Under a robot's camera mast, a 78 mm turntable disc turns 1.0 mm above a fixed deck, both powder coated by about 0.08 mm on their facing sides, on a 24.8 mm hub in a single ball bearing. A 45 N knock on the camera tips the disc with 7.3 N m, and something in the gap should catch its rim before the bearing takes it all, without dragging in normal use; 100 a year, in damp and dust, with no greasing.

Two painted faces would scrape each other bare, so the catcher is acetal, which slides dry and doesn't mind damp. A flat ring laser-cut from 0.6 mm sheet is all it takes.

The coats leave 0.84 mm between the faces. With the ring lying on the deck, about 0.24 mm stays open, so the turntable normally runs free. Under a knock the disc tips 0.24 / 38 rad, or 0.4°, before its rim lands on the ring. That is more than a ball bearing's own play, so the bearing takes the first part of the knock; how the rest divides is to be tested.

The outside is 76 mm, as far out as the disc allows with a 1 mm margin. A wide ring keeps the catching force low: 7.3 N m / 0.038 m = 192 N at most. The 25.4 mm bore clears the hub by 0.3 mm all round and keeps the ring centred, so it needs no screws.

The part in CadQuery (millimetres):

```python
"""Slide ring. Between deck and turntable"""

import cadquery as cq

SLIDE_RING = (25.4, 76, 0.6)  # under the turntable, which it catches under a knock; the powder coats take up 0.16 of the 0.4 that is left


def tube(bore, outside, length):
    return cq.Workplane("XY").circle(outside / 2).circle(bore / 2).extrude(length)


ring = tube(*SLIDE_RING)

result = ring
```
